A heavy drone needs rotors that turn clockwise seen from above and blow downward. Some sit on top of their motor, others hang below one, and the same part must do both.

- Disc: 737 mm across, fixed by the aircraft's layout. Where it hangs, an arm passes about 25 mm above the tips.
- Motor face: flat, 30 mm in diameter, standing 4 mm proud of the motor's 82 mm bell, with a 9.9 mm pilot 8 mm high and two 3 mm drive pins, 5 mm high, 20 mm apart.
- A 22 mm cap under two disc springs and an M6 screw clamps the opposite face with 1.3 kN, and still with 0.8 kN when the hub has dried 0.1 mm thinner.
- Duty: about 30 N at 2,200 rpm in hover; 90 N and 3.6 N m at 3,800 rpm.
- A renewable material is wanted.
- Rain and changing humidity. 20 a year.

Maple is hard, renewable and easy to balance by sanding. At 20 a year I rout each propeller from a glued veneer block, from both sides, and varnish it.

The two blades span 737 mm with about 11 inches of pitch. The chord is widest, about 64 mm, a third of the way out and narrows toward the tip. The blade angle falls from about 21° to 7°.

The hub is 14 mm thick with both faces flat, so either can sit on the motor. Its 10 mm bore fits the pilot. The pin holes lie along the blades, in line with the bore, so fibres beside the bore run uncut from blade to blade.

At full torque each pin presses with 3.6 / 0.02 = 180 N, or 12 MPa over its 5 mm. That is high across the grain, so the clamped face must share it by friction. At 0.8 kN, with a friction of 0.2 at a radius of about 8 mm, the face takes 0.2 × 800 × 0.008 = 1.3 N m. That leaves each pin 2.3 / 0.02 = 115 N, or about 8 MPa, where dry hard maple bears roughly 10. A spin test has to confirm the hub.

The model, in build123d:

```python
"""Propeller CW."""

import functools
import math
from build123d import *

GLUE = 0.1
MOTOR_PILOT = 10
DRIVE_PIN = 3
DRIVE_PCD = 20
PROP_D, HUB_T, HUB_SEAT = 737, 14, 32  # the hub is deep on its underside, in line with the blades' pull
BLADE = [
    (0, 36, 18, 0, 19, 0, 0),
    (18, 36, 18, 0, 19, 0, 0),
    (42, 28, 12, 3, 10, 12, 0.2),
    (75, 54, 10, 4, 9, 22, 0.45),
    (112, 68, 9, 4, 8.5, 21, 0.5),
    (180, 60, 8, 4, 7, 15, 0.5),
    (250, 49, 8, 3.5, 5.5, 10, 0.45),
    (310, 37, 8, 3, 4.2, 8, 0.4),
    (350, 28, 7, 2.5, 3.4, 7, 0.3),
    (364, 20, 4, 2, 3, 7, 0.2),
    (PROP_D / 2, 8, -1, 1.5, 2.4, 7, 0.1),
]
UP = (Align.CENTER, Align.CENTER, Align.MIN)
DOWN = (Align.CENTER, Align.CENTER, Align.MAX)


def faired(rows, share):
    """The station at that share (0 to 1) of the rows, on the smooth curves that they steer."""
    rows = [[2 * a - b for a, b in zip(rows[0], rows[1])], *rows, [2 * a - b for a, b in zip(rows[-1], rows[-2])]]
    k = min(int(share * (len(rows) - 3)), len(rows) - 4)
    t = share * (len(rows) - 3) - k
    weights = ((1 - t) ** 3, 3 * t**3 - 6 * t * t + 4, 3 * (t + t * t - t**3) + 1, t**3)
    return [sum(w * v for w, v in zip(weights, column)) / 6 for column in zip(*rows[k : k + 4])]


def share_at(rows, distance):
    low, high = 0, 1
    for _ in range(48):
        middle = (low + high) / 2
        low, high = (middle, high) if faired(rows, middle)[0] < distance else (low, middle)
    return low


def stations(rows, start, end, count):
    a, b = share_at(rows, start), share_at(rows, end)
    return [faired(rows, a + (b - a) * k / count) for k in range(count + 1)]


def blade_section(station):
    """An ellipse at the hub; with "nose" it becomes a cambered section, thickest near its leading edge."""
    radius, chord, lead, rise, thick, angle, nose = station
    aft = -Vector(0, math.cos(math.radians(angle)), math.sin(math.radians(angle)))
    up, edge = aft.cross(Vector(1, 0, 0)), Vector(radius, lead, rise)
    crest, tail = chord * (0.5 - 0.4 * nose), 0.55 * (1 - 1.3 * nose)
    arcs = []
    for high in (thick * (1 + 1.2 * nose) / 2, -thick * (1 - 1.2 * nose) / 2):
        fore = [(0, 0), (0, 0.55 * high), (0.45 * crest, high), (crest, high)]
        rear = [(crest, high), (crest + (0.55 - 0.2 * nose) * (chord - crest), high), (chord, math.copysign(tail * thick / 2, high)), (chord, 0)]
        arcs += [Edge.make_bezier(*[edge + aft * a + up * b for a, b in points]) for points in (fore, rear)]
    return Wire(arcs)


def blades():
    sections = [blade_section(s) for s in stations(BLADE, 0, PROP_D / 2, 24)]
    faces = [*Shell.make_loft(sections).faces(), Face(sections[-1])]
    return Solid(Shell(faces + [f.rotate(Axis.Z, 180) for f in faces]))


@functools.cache
def make_propeller_ccw():
    """29 x 11 inch, from a block of maple veneer."""
    with BuildPart() as propeller:
        add(blades())
        with Locations((0, 0, HUB_T / 2)):
            Box(PROP_D, 2 * HUB_SEAT, HUB_T, align=UP, mode=Mode.SUBTRACT)
        with Locations((0, 0, -HUB_T / 2)):
            Cylinder(HUB_SEAT / 2, HUB_T, align=DOWN, mode=Mode.SUBTRACT)
        Hole(MOTOR_PILOT / 2)
        with GridLocations(DRIVE_PCD, 0, 2, 1):  # drive pins along the grain, so the fibres beside the bore run uncut from blade to blade
            Hole(DRIVE_PIN / 2 + GLUE)
    return propeller.part


with BuildPart() as propeller:
    add(make_propeller_ccw())
    mirror(about=Plane.XZ, mode=Mode.REPLACE)

result = propeller.part
```
